We need the small half of a compound gear for a model-car servo, 20,000 a year. Heights are from the underside of the wheel it carries.

- It turns on a fixed, hardened 2 mm pin at up to 4,500 rpm, greased.
- It carries a steel wheel, 1 mm thick and 14.46 mm across, and takes 0.08 N m from it in both directions without play. The wheel's hole can be made to suit.
- It drives a 48-tooth wheel 4:1: module 0.3, 20°, profile shift -0.4, 9 mm centres, with its teeth from 1.3 to 2.8.
- Another gear on the same pin begins at 3.15.

At 4:1 the pinion has 12 teeth. A shift of +0.4 is past the 0.3 that avoids undercut, and it balances the wheel's -0.4.

The teeth also hold the carried wheel. They run along the whole part and are turned down to 3.8 mm over the first 1 mm. This toothed stub keys the wheel, and the full 4.44 mm teeth form a shoulder behind it. Its ends are staked outward by 0.15 mm to keep the wheel on.

The working teeth are 2.1 mm long, 0.3 mm more than the driven wheel at each end, so float doesn't reduce the contact. The 2.03 mm bore leaves a running gap of 0.03 mm and about 0.5 mm of steel under the tooth roots. Case-hardened 16MnCr5 resists wear in both teeth and bore, while the stub is left soft for staking.

The part in CadQuery (millimetres):

```python
"""First pinion."""

import math
import cadquery as cq

PRESSURE_ANGLE, SHIFT, ROOT_ROUND = 20, 0.4, 0.38
MODULE, TEETH, BACKLASH = 0.3, 12, 0.03
WHEEL_1_W = 1
WHEEL_2_W = 1.5
WHEEL_GAP = 0.3
PINION_1_W = WHEEL_2_W + 2 * WHEEL_GAP
EDGE_BREAK = 0.1
STAKE = 0.15
STUB_D, STUB_LENGTH, STUB_BORE = 3.8, WHEEL_1_W, 2.03

tip_d = MODULE * (TEETH + 2 + 2 * SHIFT)
root_d = MODULE * (TEETH - 2.5 + 2 * SHIFT)


def polar(radius, degrees):
    return cq.Vector(radius * math.cos(math.radians(degrees)), radius * math.sin(math.radians(degrees)), 0)


def half_tooth(radius):
    """Half the angle that an involute tooth takes up at that radius."""
    alpha, pitch_r = math.radians(PRESSURE_ANGLE), MODULE * TEETH / 2
    there = math.acos(min(1, pitch_r * math.cos(alpha) / radius))
    thickness = MODULE * (math.pi / 2 + 2 * SHIFT * math.tan(alpha)) - BACKLASH
    return math.degrees(thickness / 2 / pitch_r + math.tan(alpha) - alpha - math.tan(there) + there)


def tooth_outline():
    """Spur teeth with one tooth on +X."""
    tip_r, root_r = tip_d / 2, root_d / 2
    base_r = MODULE * TEETH / 2 * math.cos(math.radians(PRESSURE_ANGLE))
    foot_r, pitch = max(base_r, root_r + 1.5 * ROOT_ROUND * MODULE), 360 / TEETH
    flank = [(r, half_tooth(r)) for r in (foot_r, 0.55 * foot_r + 0.45 * tip_r, tip_r)]
    root = flank[0][1] + math.degrees(max(ROOT_ROUND * MODULE, 0.7 * (foot_r - root_r)) / root_r)
    tooth = []
    for side in (-1, 1):
        tooth.append(cq.Edge.makeThreePointArc(*[polar(r, side * half) for r, half in flank]))
        tooth.append(
            cq.Edge.makeTangentArc(
                polar(root_r, side * root), polar(1, side * (root - 90)), polar(foot_r, side * flank[0][1])
            )
        )
    tooth.append(cq.Edge.makeThreePointArc(*[polar(tip_r, side * flank[2][1]) for side in (-1, 0, 1)]))
    tooth.append(
        cq.Edge.makeThreePointArc(polar(root_r, root), polar(root_r, pitch / 2), polar(root_r, pitch - root))
    )
    return cq.Wire.assembleEdges(
        [
            edge.rotate(cq.Vector(0, 0, 0), cq.Vector(0, 0, 1), k * pitch)
            for k in range(TEETH)
            for edge in tooth
        ]
    )


around_stub = (
    cq.Workplane("XZ")
    .polyline(
        [
            (STUB_D / 2 + STAKE, 0),
            (STUB_D / 2, STAKE),
            (STUB_D / 2, STUB_LENGTH),
            (tip_d, STUB_LENGTH),
            (tip_d, 0),
        ]
    )
    .close()
    .revolve(360, (0, 0), (0, 1))
)

result = (
    cq.Workplane("XY")
    .add(tooth_outline())
    .toPending()
    .extrude(STUB_LENGTH + PINION_1_W)
    .cut(around_stub)
    .faces(">Z")
    .workplane(origin=(0, 0, 0))
    .hole(STUB_BORE)
    # the bore's rims are the only full circles
    .edges("%CIRCLE")
    .filter(lambda edge: edge.IsClosed())
    .chamfer(EDGE_BREAK)
)
```
